The last link of a ladder-climbing snake robot, 56 mm round, ends in a cable outlet instead of another joint. Design its main half; a nose cap and a cover close it at z = 0.

Measured from its joint, x rearward, z toward the servo's output:
- Servo 46.5 × 28.5 × 34 mm, ending at x = 35.25. Its output horn is 20.5 mm across, with its face at z = 19. M2.5 threads at x = 8.25 and 32.25, y = ±14.25, z = 6.
- The link ahead swings ±90°. Cheeks of 19.5 mm radius turn at z = 19, and 2 mm teeth at z = 0, ±5 and ±10 stay outside a 28.5 mm radius about the joint's centre. At full swing their tips lie 17.5 mm from the spine.
- Circuit board across the spine: 1.6 mm thick, 35 mm wide, top edge of 25.1 mm radius.
- Cable of 6 mm on the spine, pressed from below by a bar 8.6 mm long with M2 screws at y = ±6.5.
- Grommet for a 10 mm hole in a 1.5 mm wall, inner rim 14 mm across.

Allow for 4 N·m from a stalled joint. Dry use, two a year.

Everything behind the servo has to drop in from the open side, so each item gets a seat in this half. The board's edges slide 1.5 mm deep into two posts, in a groove 1.85 mm wide. A solid saddle, 8.6 mm long, carries the cable in a 6 mm groove whose ribs stand in 0.5 mm, and inserts beside it take the bar's screws. The end wall thins to 1.5 mm for the grommet, half of whose hole is here.

The outside closes as a dome of 28 mm radius, cut flat at x = 59.5, so that it is less likely to hook on a rung when the robot backs up.

The front carries a ball nose and 3 mm slots that let the teeth through with 0.5 mm a side. Slot floors lie 16 mm from the spine, 1.5 mm inside the tips.

It is ABS, printed on the parting face with a 1.8 mm skin, so the layers run along the fins. Four dowels and three more inserts receive the other half.

The part in FreeCAD (millimetres):

```python
"""Tail shell."""

import math
import FreeCAD as App
import Part
from FreeCAD import Vector

BODY_R = 28
WALL = 1.8  # three beads
PLAY = 0.25  # round what lies in a printed pocket
PUSH = 0.1  # a side, where a piece is pushed into place and then screwed
LEAD_IN = 0.4
ROOM_ROUND = 1  # in the hollow behind the fins
FAR = 60  # a cut that runs right through
SERVO_L = 46.5
SERVO_W = 28.5
SERVO_NOSE = 11.25  # axis to the near end
SERVO_MID, SERVO_END = SERVO_L / 2 - SERVO_NOSE, SERVO_L - SERVO_NOSE
SIDE_X = 32.25
SIDE_PITCH = 24
SIDE_Z = 6
SIDE_ROWS = (SIDE_X - SIDE_PITCH, SIDE_X)
HORN_D = 20.5
HORN_FACE = 19
SLOT, FIN, TEETH = 3, 2, 5  # a tooth has 0.5 mm each side, for 0.1 at the screws, 0.1 at the horn and 0.2 in the prints
COMB_PITCH = SLOT + FIN
ROOT_R = BODY_R + 1  # slots and shoulders end here, and meet the neighbour 2 degrees past full travel
LIP_X, LIP_Y = 15, 4.5  # where the shoulder's lip ends over the cheek
LIP_MITRE = (24, 22.5)  # its blunt edge runs on toward this point
RAMP_L, RAMP_DROP = 7, 2  # lips and teeth fall toward their ends, so that a rung rides up them
NOSE_TOP = HORN_FACE - 0.5  # the flats over which the neighbour's cheeks turn
POCKET_TOP = NOSE_TOP - 1.2
ROOF_END, ROOF_STEP = 24, 2.2  # where the pocket's roof steps up into the hollow
FIN_RAMP = (3, 0.5)  # length and rise of the fins' lead, out of the ball
FLANK = 16  # floor of the slots along the servo
CHEEK_R = 19.5  # leaves a blunt rim
CHEEK_ROOM = CHEEK_R + 2  # the square foot of the shoulder that it turns under
M25_CLEAR, M25_SINK = 2.7, 5.2
SIDE_SCREW_L = 10
PRESS = 0.03  # reamed holes lie so much under what is pressed in
SIDE_SEAT = SERVO_W / 2 + SIDE_SCREW_L - 2.5
INSERT_D = 3
INSERT_HOLE = 5.5
DOWEL_D = 2
DOWEL_HOLE = 3.1
DOWEL_Y = 17.2
PILLAR_D = 7.2
PAD_L, PAD_H = 10, 10.5  # the pads that the side screws draw onto the servo
PADS = (SIDE_ROWS[0], SERVO_END - PAD_L / 2)
SINK_WALL = 1.2  # two beads between a rear screw's counterbore and the leads
SEAM_X = PADS[0] - PAD_L / 2  # the nose cap ends ahead of the fins
NOSE_RIBS = (-7, SEAM_X - WALL / 2)  # across the nose, beside the servo
NOSE_SCREW = (-15.25, 0)
DOME_SCREWS = ((42.5, -20), (42.5, 20))
TAIL_SCREWS = (NOSE_SCREW, *DOME_SCREWS)
LINK_DOWELS = [(x, y) for x in SIDE_ROWS for y in (DOWEL_Y, -DOWEL_Y)]
TAIL_DOME = 33  # centre of the dome
TAIL_FACE = 59.5
TETHER_D = 6
GROMMET_HOLE = 10
GROMMET_T = 1.5
GROMMET_D = 14
GROMMET_RIM = 2
BOARD_X, BOARD_T, BOARD_R, BOARD_W, BOARD_FOOT, BOARD_GRIP = 37.2, 1.6, 25.1, 35, 14, 1.5  # the leads pass under its foot
CLAMP_X = 51.3
CLAMP_L = 8.6
CLAMP_Y = 6.5
CLAMP_RIBS, CLAMP_RIB_W, CLAMP_BITE = 3, 1.2, 0.5
CLAMP_SCREWS = ((CLAMP_X, -CLAMP_Y), (CLAMP_X, CLAMP_Y))
COMB_LAYERS = [(k - TEETH // 2) * COMB_PITCH for k in range(TEETH)]

X_AXIS, Y_AXIS, Z_AXIS = Vector(1, 0, 0), Vector(0, 1, 0), Vector(0, 0, 1)


def block(length, width, height, x=0, y=0, z=0):
    """A box centred on a point."""
    return Part.makeBox(length, width, height, Vector(x - length / 2, y - width / 2, z - height / 2))


def cross_cylinder(radius):
    """A long cylinder across the link."""
    return Part.makeCylinder(radius, 2 * FAR, Vector(0, -FAR, 0), Y_AXIS)


def domed_half(*points):
    """Upper half of a turned body; a dome closes it behind the last point."""
    back, radius = points[-1]
    end = Vector(back + radius, 0, 0)
    outline = Part.makePolygon([end] + [Vector(x, y, 0) for x, y in points])
    middle = Vector(back + radius * math.cos(math.pi / 4), radius * math.sin(math.pi / 4), 0)
    dome = Part.Arc(Vector(back, radius, 0), middle, end).toShape()
    return Part.Face(Part.Wire(outline.Edges + [dome])).revolve(Vector(0, 0, 0), X_AXIS, 180)


def fin_slots():
    """The slots between the fins, down to the servo's flanks."""
    root = cross_cylinder(ROOT_R)
    width = FAR - FLANK
    return [
        block(2 * FAR, width, SLOT, 0, way * (FLANK + width / 2), z).common(root)
        for z in COMB_LAYERS
        for way in (1, -1)
    ]


def lip_cut():
    """Ramps and blunts the shoulder's lip over the neighbour's cheek."""
    ramp = Part.makePolygon([
        Vector(LIP_X - RAMP_L, BODY_R - 2 * RAMP_DROP, 0),
        Vector(LIP_X + 2 * RAMP_L, BODY_R + RAMP_DROP, 0),
        Vector(LIP_X - RAMP_L, BODY_R + RAMP_DROP, 0),
        Vector(LIP_X - RAMP_L, BODY_R - 2 * RAMP_DROP, 0),
    ])
    ring = Part.Face(ramp).revolve(Vector(0, 0, 0), X_AXIS, 180)
    ring = ring.cut(block(2 * FAR, 2 * FAR, 2 * NOSE_TOP))
    mitre_x, mitre_y = LIP_MITRE
    corners = [(0, -mitre_y), (mitre_x, -mitre_y), (LIP_X, -LIP_Y), (LIP_X, LIP_Y), (mitre_x, mitre_y), (0, mitre_y), (0, -mitre_y)]
    blunt = Part.Face(Part.makePolygon([Vector(x, y, NOSE_TOP) for x, y in corners]))
    return ring.fuse(blunt.extrude(Vector(0, 0, BODY_R)))


def finned_half(back):
    """Half a link with its nose hollowed: ball, fins, shoulders and the tube behind them."""
    start = SEAM_X + PLAY
    half = domed_half((start, 0), (start, BODY_R - FIN_RAMP[1]), (start + FIN_RAMP[0], BODY_R), (back, BODY_R))
    half = half.cut(fin_slots())
    half = half.fuse(Part.makeSphere(BODY_R, Vector(0, 0, 0), Z_AXIS, 0, 90, 360)).removeSplitter()
    # the neighbour's cheeks turn here
    cheek = cross_cylinder(ROOT_R).common(Part.makeBox(2 * CHEEK_ROOM, 2 * FAR, FAR, Vector(-CHEEK_ROOM, -FAR, NOSE_TOP)))
    return half.cut(cheek).cut(lip_cut()).cut(nose_room())


def pillar(x, y):
    """A pillar round a closing screw, webbed out to the wall."""
    r = PILLAR_D / 2
    arc = Part.Arc(Vector(0, r, 0), Vector(-r, 0, 0), Vector(0, -r, 0)).toShape()
    web = Part.makePolygon([Vector(0, -r, 0), Vector(BODY_R, -r, 0), Vector(BODY_R, r, 0), Vector(0, r, 0)])
    post = Part.Face(Part.Wire([arc] + web.Edges)).extrude(Vector(0, 0, 2 * FAR))
    angle = math.copysign(90, y) if y else 180
    post.Placement = App.Placement(Vector(x, y, -FAR), App.Rotation(Z_AXIS, angle))
    return post


def nose_room():
    """The hollow of the ball nose, less its ribs, front pads and pillar."""
    room = Part.makeSphere(BODY_R - WALL).common(block(2 * FAR, 2 * FAR, 2 * POCKET_TOP))
    for x in NOSE_RIBS:
        room = room.cut(block(WALL, 2 * FAR, 2 * FAR, x))
    room = room.cut(block(PAD_L, 2 * FAR, 2 * FAR, PADS[0]))
    return room.cut(pillar(*NOSE_SCREW))


def waist_room(back):
    """The hollow behind the fins and the lip's ramp, less the rear pads and the walls behind their counterbores."""
    radius = BODY_R - WALL
    room = domed_half((LIP_X - WALL, 0), (LIP_X - WALL, radius), (back, radius))
    room = room.cut(cross_cylinder(ROOT_R + WALL))
    # the curved rim at the front of the hollow
    rim = [e for e in room.Edges if e.CenterOfMass.x < ROOT_R]
    room = room.makeFillet(ROOM_ROUND, rim)
    room = room.common(Part.makeBox(2 * FAR, 2 * FAR, 2 * FAR, Vector(LIP_X + RAMP_L, -FAR, -FAR)))
    room = room.cut(block(PAD_L, 2 * FAR, 2 * PAD_H, PADS[1]))
    for way in (1, -1):
        room = room.cut(block(M25_SINK + 2 * SINK_WALL, FAR, 2 * PAD_H, SIDE_X, way * (SIDE_SEAT - SINK_WALL + FAR / 2)))
    return room


def servo_pocket():
    """The servo's pocket with its lead-in, the window for the horn, and the side screws' holes."""
    width = SERVO_W + 2 * PLAY
    pocket = block(SERVO_L + 2 * PLAY, width, 2 * POCKET_TOP, SERVO_MID)
    roof = block(SERVO_END - ROOF_END, width, 2 * (POCKET_TOP + ROOF_STEP), (SERVO_END + ROOF_END) / 2)
    pocket = pocket.fuse(roof).removeSplitter()
    for x in PADS:
        for way in (1, -1):
            pocket = pocket.cut(block(PAD_L, WALL, 2 * PAD_H, x, way * ((SERVO_W + WALL) / 2 + PUSH)))

    sections = []
    for z in (-2 * LEAD_IN, 2 * LEAD_IN):
        a = SERVO_L / 2 + PLAY + LEAD_IN - z
        b = SERVO_W / 2 + PLAY + LEAD_IN - z
        corners = [(-a, -b), (a, -b), (a, b), (-a, b), (-a, -b)]
        sections.append(Part.makePolygon([Vector(SERVO_MID + x, y, z) for x, y in corners]))
    pocket = pocket.fuse(Part.makeLoft(sections, True, True))

    pocket = pocket.fuse(Part.makeCylinder(HORN_D / 2 + 2 * PLAY, 2 * HORN_FACE, Vector(0, 0, -HORN_FACE)))
    for x in SIDE_ROWS:
        for way in (-1, 1):
            seat = Vector(x, way * SIDE_SEAT, SIDE_Z)
            sink = Part.makeCylinder(M25_SINK / 2, BODY_R, seat, Vector(0, way, 0))
            shank = Part.makeCylinder(M25_CLEAR / 2, SIDE_SCREW_L, seat, Vector(0, -way, 0))
            pocket = pocket.fuse(sink.fuse(shank))
    return pocket.removeSplitter()


def closing_holes(screws, dowels):
    """Holes for the inserts and the dowels."""
    holes = [Part.makeCylinder(INSERT_D / 2, INSERT_HOLE, Vector(x, y, 0)) for x, y in screws]
    holes += [Part.makeCylinder((DOWEL_D - PRESS) / 2, 2 * DOWEL_HOLE, Vector(x, y, -DOWEL_HOLE)) for x, y in dowels]
    return holes


def tether_groove():
    """The tether's groove in the saddle, with ribs that bite into the jacket."""
    start = Vector(CLAMP_X - CLAMP_L / 2, 0, 0)
    groove = Part.makeCylinder(TETHER_D / 2, CLAMP_L, start, X_AXIS)
    for k in range(CLAMP_RIBS):
        x = CLAMP_X + (k - (CLAMP_RIBS - 1) / 2) * CLAMP_L / CLAMP_RIBS
        groove = groove.cut(block(CLAMP_RIB_W, FAR, FAR, x))
    return groove.fuse(Part.makeCylinder(TETHER_D / 2 - CLAMP_BITE, CLAMP_L, start, X_AXIS)).removeSplitter()


def board_slot():
    """The slot that the board slides into."""
    play = PLAY / 2
    x = BOARD_X - play
    thickness = BOARD_T + PLAY
    width = BOARD_W + 2 * play
    disc = Part.makeCylinder(BOARD_R + play, thickness, Vector(x, 0, 0), X_AXIS)
    return disc.common(Part.makeBox(thickness, width, FAR, Vector(x, -width / 2, -BOARD_FOOT - play)))


inner_face = TAIL_FACE - GROMMET_T

room = waist_room(TAIL_DOME)
room = room.cut(Part.makeBox(FAR, 2 * FAR, 2 * FAR, Vector(inner_face, -FAR, -FAR)))
for x, y in TAIL_SCREWS:
    room = room.cut(pillar(x, y))
# the posts that the board's edges slide in
for way in (1, -1):
    room = room.cut(block(PILLAR_D, BODY_R, 2 * FAR, SERVO_END + PILLAR_D / 2, way * (BOARD_W + BODY_R - 2 * BOARD_GRIP) / 2))
# the tether's saddle
room = room.cut(block(CLAMP_L, 2 * FAR, 2 * FAR, CLAMP_X))

shell = finned_half(TAIL_DOME)
shell = shell.cut(Part.makeBox(FAR, 2 * FAR, 2 * FAR, Vector(TAIL_FACE, -FAR, -FAR)))
shell = shell.cut(room)
shell = shell.cut(servo_pocket())
shell = shell.cut(board_slot())
shell = shell.cut(Part.makeCylinder(GROMMET_HOLE / 2, FAR, Vector(inner_face, 0, 0), X_AXIS))
shell = shell.cut(Part.makeCylinder(GROMMET_D / 2 + PLAY, GROMMET_RIM + PLAY, Vector(inner_face, 0, 0), Vector(-1, 0, 0)))
shell = shell.cut(closing_holes(TAIL_SCREWS, LINK_DOWELS))
shell = shell.cut(tether_groove())
shell = shell.cut(closing_holes(CLAMP_SCREWS, ()))

result = shell.removeSplitter()
Part.show(result)
```
